For a 10x microscope objective we want the front piece that holds both lenses. All positions run from the objective's shoulder toward the specimen, which lies at 45 mm.

The rear doublet is 10 mm in diameter with a 3 mm rim; its flat front face belongs at 20 mm. The front doublet is 8 mm with a 3 mm rim, its flat face at 36.5 mm. Both are cemented. The aperture is 0.25 and the field 1.8 mm wide.

The barrel behind ends at 31.5 mm, where it is 20.5 mm across. It has an internal M18 x 0.5 thread from 25 mm to that end, and a 17.5 mm bore before it. Leave at least 6 mm free above the specimen. Reflections inside spoil contrast. 20,000 a year.

Two lenses must share one axis at a fixed distance. Turning both seats in one chucking does that without any adjustment. Aluminium 6061 cuts fast, and black anodising dulls the bore.

The bore steps down toward the specimen: 10.1 mm to z 20, 8.1 mm to z 36.5, then 6.5 mm. Each lens drops in from behind and rests its flat face on a step, so the steps set the spacing. The light is widest at the mouth's inner edge, 8.5 mm from the specimen: a cone of 2 x 8.5 x tan 14.5° = 4.4 mm plus the 1.8 mm field, 6.2 mm in all.

Outside, a 14 mm stem reaches into the barrel. An M18 x 0.5 thread follows, with a relief behind it, so that the 19 mm shoulder seats squarely on the barrel's end.

From there the nose tapers to 10 mm and ends at z 37.8. That leaves 7.2 mm above the specimen and shields the front lens, which sits 1.3 mm inside.

The part in build123d (millimetres):

```python
"""Nose cone."""

from collections import namedtuple
from itertools import pairwise
from build123d import *

Lens = namedtuple("Lens", "d rim below above land", defaults=(0, 0.4))  # below and above are the radii of its faces, inside a flat land


def steps(start, *lengths):
    """A turned profile of (diameter, z) from cylinders, each given as (diameter, z at its end)."""
    return [point for (_, z0), (d, z1) in pairwise([(0, start), *lengths]) for point in ((d, z0), (d, z1))]


CELL_THREAD = (18, 0.5)
LENSES = {  # from the rear, each with the z of its flat face; they image the specimen 150 above the shoulder at apertures of 0.25, 0.65 and 1.25
    "10x": {"Rear doublet": (Lens(10, 3, 16), 20), "Front doublet": (Lens(8, 3, 7.1), 36.5)},
    "40x": {"Rear doublet": (Lens(8, 3, 8.9), 35), "Middle doublet": (Lens(6, 2.5, 5.4), 41.6), "Front lens": (Lens(5, 0.6, 2, 0, 0.5), 44.3)},
    "100x": {"Rear doublet": (Lens(8, 3, 10.6), 38.3), "Middle doublet": (Lens(6, 2.5, 5.3), 41.9), "Second lens": (Lens(5, 0.4, 2.35), 43.7), "Front lens": (Lens(2.2, 0.2, 0.7), 44.7)},
}
SEATS = {power: [(lens.d + 0.1, z) for lens, z in stack.values()] for power, stack in LENSES.items()}
NOSE_CONE = ([*steps(16, (14, 26.5), (CELL_THREAD[0], 30.4), (17, 31.5)), (19, 31.5), (10, 37.8)], steps(16, *SEATS["10x"], (6.5, 37.8)))


def turned(outside, bore):
    ends = [(0, outside[-1][1]), (0, bore[-1][1] if bore else outside[0][1])] if not bore or bore[-1][1] < outside[-1][1] else []
    with BuildPart() as body:
        with BuildSketch(Plane.XZ):
            Polygon(*[(d / 2, z) for d, z in [*outside, *ends, *bore[::-1]]], align=None)
        revolve(axis=Axis.Z)
    return body.part


result = turned(*NOSE_CONE)
```
